- Purpose: hold an inductive sensor that tells a greenhouse cart where its rail pipe ends.
- Sensor: M18 x 1, upright, 60 g, with two lock nuts 24 mm across flats and 4 mm thick. Its face is 25 mm above the path and its thread runs from 35 to 77 mm.
- Support: the upright face of a 30 mm square steel frame tube, from 136 to 166 mm above the path. The sensor's axis is 27 mm in front of that face.
- Load: a knock of 50 N at the sensor's face, toward or away from the tube.
- Splashed with wash water.
- Needed: 60 a year.

The sensor hangs well below the tube that carries it, so the part is an angle: a level shelf for the sensor and an upright that reaches the tube. One bend in 3 mm S235 makes both, and steel can be welded straight to the frame. Bare S235 would rust in the wash water, so the bracket is powder coated together with the frame, after welding.

The shelf's underside is 62 mm above the path. With a nut on each side it uses the middle of the thread and leaves several millimetres to set the gap to the pipe. The hole is 18.5 mm. A nut's corner reaches 13.9 mm from the axis, and the bend's inner radius starts at 21 mm, so the nuts lie flat and can turn.

The upright rises 95 mm and overlaps the tube's face by 21 mm, with 9 mm of tube left above it for the weld.

The strip is 36 mm wide. The knock acts 111 mm below the tube: 5.6 N m on 54 mm³ is 103 MPa, so it springs back.

The part in CadQuery (millimetres):

```python
"""Sensor bracket. The origin is on the sensor's axis at the shelf's underside, 62 above the path; the tube is toward +y."""

import cadquery as cq

TUBE = 30
BRACKET = 3
FRAME_Z = 136
FRAME_TOP = FRAME_Z + TUBE
SENSOR_REACH = 42
SENSOR_SHELF_Z = 62


def make_sensor_bracket():
    y = SENSOR_REACH - TUBE / 2
    top = FRAME_TOP - 9 - SENSOR_SHELF_Z
    bend = 2 * BRACKET
    part = (
        cq.Workplane("YZ")
        .moveTo(-18, 0)
        .lineTo(y - bend, 0)
        .tangentArcPoint((y, bend), relative=False)
        .lineTo(y, top)
        .lineTo(y - BRACKET, top)
        .lineTo(y - BRACKET, bend)
        .tangentArcPoint((y - bend, BRACKET), relative=False)
        .lineTo(-18, BRACKET)
        .close()
        .extrude(18, both=True)
    )
    return part.cut(cq.Workplane("XY").circle(18.5 / 2).extrude(BRACKET))


result = make_sensor_bracket()
```
